In the dry 29 mm bore of a gripper arm, this piece joins the gear motor to the arm's head, takes the lead screw's thrust of up to 740 N either way, and keeps the nut from turning under 0.62 N m. From the gearbox face, counted forward: the 25 mm gearbox has a centring boss, 14 mm across and 1.5 mm high, and four M2.5 threads at 10 mm radius, and takes 30 mm screws; the screw's shank is 12 mm across up to 14 mm and 8 mm beyond, with a 14 × 4 mm thrust bearing for each direction and an M8 nut 15 mm over its corners. The lead nut is 22 mm across, and its two opposite 3 mm pins reach 13.8 mm radius and travel from 36.5 to 46.7 mm; the head has an M26 × 1 male thread from 74 to 80 mm and a shoulder at 82 mm. Yearly need: 1,500.

The thrust should run in a closed loop from screw to head, and not through the gearbox. A 4 mm web at 18 mm, bored 8.1 mm, has a bearing on each face. It takes pull and push alike.

Ahead of it the bore opens to 25 mm for the nut, inside a 28 mm outside that fits the arm's tube. The 1.5 mm wall narrows to 1 mm at the head's thread, where 740 N over 85 mm² gives 9 MPa. An M26 × 1 thread at the front takes the head.

Two opposite slots, 3.1 mm wide, guide the pins. They are 2 mm longer than the travel, so the pins never end the stroke. The torque puts some 23 N on each slot's flank.

Four 2.7 mm holes run from the floor of the wide bore to the gearbox, so the screws go in from the front. The rear is 25 mm across, like the gearbox. The piece is turned from 6061-T6 bar, bored from both ends, then slotted, drilled and anodised.

The part in build123d (millimetres):

```python
"""Drive housing. z runs forward along its axis, and the gearbox face lies at z = 124."""

from collections import namedtuple
from math import cos, degrees, radians, sin, tan
from build123d import *

FINE = 1  # pitch of the fine threads
Drilled = namedtuple("Drilled", "at along d depth tap tap_depth countersink ream pitch", defaults=(0, 0, 0, 0, 0))
Turned = namedtuple("Turned", "outside inside threads reliefs", defaults=((), (), ()))
Threaded = namedtuple("Threaded", "male d pitch start end")


def polar(r, degrees, z=0):
    return Vector(r * cos(radians(degrees)), r * sin(radians(degrees)), z)


CLAW_D = 33.5
PIVOT_X = 16
JAW_SWING = 32.6
CLAW_STROKE = round(PIVOT_X * tan(radians(JAW_SWING)), 1)
GEARBOX_FACE = 124
THRUST_SEATS = (142, 146)
DRIVE_FLOOR = 150
GUIDE_PIN = 160.5
THRUST_D = 14
GEARBOX_SCREWS = [polar(10, 45 + 90 * k) for k in range(4)]
DRIVE_HOUSING = Turned([(25, GEARBOX_FACE, 0.3), (25, 146.5), (28, 148), (28, 206, 0.3)],
                       [(THRUST_D + 0.1, GEARBOX_FACE, 0.3), (THRUST_D + 0.1, THRUST_SEATS[0]), (8.1, THRUST_SEATS[0]), (8.1, THRUST_SEATS[1]), (THRUST_D + 0.1, THRUST_SEATS[1]), (THRUST_D + 0.1, DRIVE_FLOOR, 0.3), (25, DRIVE_FLOOR), (25, 196), (26, 196), (26, 206)],
                       [Threaded(False, 26, FINE, 206, 196)])
DRIVE_HOUSING_HOLES = [Drilled(p + (0, 0, GEARBOX_FACE), Vector(0, 0, 1), 2.7, 27.5) for p in GEARBOX_SCREWS]
GUIDE_SLOT = (CLAW_STROKE + 2, 3.1)  # between centres, width


def broken(points):
    """A profile with its chamfers worked in, as (radius, z, arc radius)."""
    corners = [Vector(p[0] / 2, p[1]) for p in points]
    out = []
    for k, (point, at) in enumerate(zip(points, corners)):
        size, arc = (*point[2:], 0, 0)[:2]
        ends = [at + (other - at).normalized() * size for other in (corners[k - 1], corners[(k + 1) % len(corners)])] if size else [at]
        out += [(p.X, p.Y, arc) for p in ends]
    return out


def half_section(piece):
    """The closed half section of a turned piece: up its outside and back down its inside."""
    first, last, inside = piece.outside[0][1], piece.outside[-1][1], list(piece.inside)
    inside = [(0, first)] * (not inside or inside[0][1] > first) + inside + [(0, last)] * (not inside or inside[-1][1] < last)
    return broken([*piece.outside, *inside[::-1]])


def section(piece):
    points = half_section(piece)
    with BuildSketch(Plane.XZ) as sketch:
        with BuildLine():
            for a, b in zip(points, points[1:] + points[:1]):
                if b[2]:
                    RadiusArc(a[:2], b[:2], -b[2])
                elif a[:2] != b[:2]:
                    Line(a[:2], b[:2])
        make_face()
        for relief in piece.reliefs:
            with Locations((0, relief.start)):
                Rectangle(relief.d / 2, relief.end - relief.start, align=Align.MIN, mode=Mode.SUBTRACT)
    return sketch.sketch


def pin(at, along, d, length, end_d=None):
    plane = Plane(origin=at, z_dir=along)
    return Solid.make_cylinder(d / 2, length, plane) if end_d is None else Solid.make_cone(d / 2, end_d / 2, length, plane)


def drill(holes):
    """Cuts drilled, tapped, reamed and countersunk holes into the piece that is being built."""
    for h in holes:
        point, start = 0.3 * h.d, h.at - h.along * 0.5
        add([pin(start, h.along, h.ream or h.d, h.depth - point + 0.5), pin(h.at + h.along * (h.depth - point), h.along, h.d, point, 0)], mode=Mode.SUBTRACT)
        if h.tap:
            add(pin(start, h.along, h.tap, h.tap_depth + 0.5), mode=Mode.SUBTRACT)
        if h.countersink:
            add(pin(start, h.along, h.countersink + 1, h.countersink / 2, 1), mode=Mode.SUBTRACT)


with BuildPart() as housing:
    revolve(section(DRIVE_HOUSING))
    with BuildSketch(Plane.XZ):  # the slots keep the nut from turning
        with Locations((0, GUIDE_PIN + CLAW_STROKE / 2)):
            SlotCenterToCenter(*GUIDE_SLOT, rotation=90)
    extrude(amount=CLAW_D, both=True, mode=Mode.SUBTRACT)
    drill(DRIVE_HOUSING_HOLES)

result = housing.part
```
